One of these closes each end of a servo motor and holds a 15 × 28 × 7 mm bearing, so that the rotor runs 0.5 mm from its stator. From the outer face, the motor's tube (68 mm outside, 55 mm bore) begins at 5 mm and the winding, between 37 and 48 mm across, at 11.5 mm. The front mount has a 38 mm recess, 2.5 mm deep, and a 3 mm dowel at 26.5 mm radius, 80°, standing 3 mm proud. Four M4 screws pass at 30.75 mm radius (60°, 120°, 240°, 300°) and two M3 at 100° and 270°. One bearing is fixed by a 28 × 1.2 mm circlip, the other floats on a spring. The rear also takes M3 standoffs at y ±22.5 and an M4 earth screw at x −23.5. Yearly need: 20,000.

Both ends need nearly the same features, so one casting carries them all, and a single die makes all 20,000. A380 is die cast, then turned.

With an air gap of 0.5 mm, concentricity comes first. The 28 mm bearing seat and the 54.97 mm spigot for the motor's tube are therefore cut in one chucking. The fixed bearing rests against a shoulder round a 22 mm opening; at the other end the spring does. A groove further in takes the circlip at the fixed end and stays empty at the other.

The plate is 5 mm thick. The bearing boss rises to 10 mm but is only 34 mm across, so it stays at least 2 mm from the winding. Outside, a 37.97 mm pilot, 2 mm high, fits the mount's recess. The two M3 holes are unevenly spaced, so a shield fits its tube in one position only, and the dowel hole then sets the motor's angle.

CAD program (OpenSCAD, mm):

```openscad
// End shield.

$fn = 96;

CLEAR_4 = 4.5;
POINT = tan(31);  // height of a 118 degree drill point over its radius
BLEND = 0.8;  // the height of the blends in cast inside corners
PILOT_H = 2;
PIN_D = 3;
MOTOR_D = 68;
STATOR_D = 55;
SHIELD_T = 5;
SHIELD_PILOT = 38;
SHIELD_SPIGOT = 2.5;
SHIELD_TOP = 10;
SHIELD_HOLE = 22;
BALL_D = 28;
BALL_W = 7;
CLIP_D = 29.4;
CLIP_GROOVE = 1.3;
TIE_R = 30.75;
TIE_ANGLES = [60, 120, 240, 300];
SHIELD_SCREW_ANGLES = [100, 270];
SHIELD_SCREW_HOLE = 3.2;
// clocks the motor on the front mount
DOWEL_R = 26.5;
DOWEL_ANGLE = 80;
DOWEL_L = 8;
DOWEL_SEAT = 5;
MOTOR_EARTH = [-23.5, 0];
ENCODER_POSTS = [[0, -22.5], [0, 22.5]];

function polar(r, angles) = [for (a = angles) [r * cos(a), r * sin(a)]];

function backwards(points) = [for (i = [len(points) - 1:-1:0]) points[i]];

// The points of an arc from a to b; a positive radius runs anticlockwise.
function arc(a, b, r, steps = 12) =
    let (
        d = b - a,
        side = sign(r),
        c = (a + b) / 2 + side * sqrt(r * r - d * d / 4) * [-d[1], d[0]] / norm(d),
        start = atan2(a[1] - c[1], a[0] - c[0]),
        sweep = side * 2 * asin(norm(d) / 2 / abs(r))
    )
    [for (i = [0:steps]) c + abs(r) * [cos(start + sweep * i / steps), sin(start + sweep * i / steps)]];

// The contour of a cylinder with chamfered ends; negative chamfers open a bore.
function barrel(d, z0, z1, low = 0, high = 0) =
    let (r = d / 2)
    [
        [r - low, z0],
        if (low != 0) [r, z0 + abs(low)],
        if (high != 0) [r, z1 - abs(high)],
        [r - high, z1]
    ];

// The solid between two contours of [radius, z], both listed from the bottom up.
module turned(outside, inside) {
    rotate_extrude($fn = 180)
        polygon(concat(outside, backwards(inside)));
}

// What a drill going up from z = 0 takes out.
module drilled(d, depth) {
    rotate_extrude()
        polygon([[0, -1], [d / 2, -1], [d / 2, depth], [0, depth + POINT * d / 2]]);
}

module holes(places, d) {
    for (p = places)
        translate(p)
            cylinder(d = d, h = 2 * SHIELD_TOP, center = true);
}

SPIGOT_TOP = SHIELD_T + SHIELD_SPIGOT;
DOWEL_HOLE = DOWEL_L - DOWEL_SEAT + 0.5;
SHIELD_BACK = [
    each barrel(SHIELD_PILOT - 0.03, -PILOT_H, 0, low = 0.3),
    [MOTOR_D / 2, 0]
];
SHIELD_RIM = [
    [MOTOR_D / 2 - 0.13, SHIELD_T],
    each barrel(STATOR_D - 0.03, SHIELD_T, SPIGOT_TOP, high = 0.3)
];
SHIELD_WEB = [
    [25, SPIGOT_TOP],
    each arc([24.85, SHIELD_T + BLEND], [24, SHIELD_T], -0.9),
    each arc([18.1, SHIELD_T], [17.25, SHIELD_T + BLEND], -0.9),
    [17, SHIELD_TOP]
];
SHIELD_INSIDE = [
    each barrel(SHIELD_HOLE, -PILOT_H, 0),
    each barrel(BALL_D, 0, BALL_W),
    each barrel(CLIP_D, BALL_W, BALL_W + CLIP_GROOVE),
    each barrel(BALL_D, BALL_W + CLIP_GROOVE, SHIELD_TOP, high = -0.3)
];

module shield() {
    difference() {
        turned(concat(SHIELD_BACK, SHIELD_RIM, SHIELD_WEB), SHIELD_INSIDE);
        holes(polar(TIE_R, TIE_ANGLES), CLEAR_4);
        holes(polar(TIE_R, SHIELD_SCREW_ANGLES), SHIELD_SCREW_HOLE);
        holes(ENCODER_POSTS, 3);
        holes([MOTOR_EARTH], 4);
        translate(polar(DOWEL_R, [DOWEL_ANGLE])[0])
            drilled(PIN_D + 0.1, DOWEL_HOLE);
    }
}

shield();
```
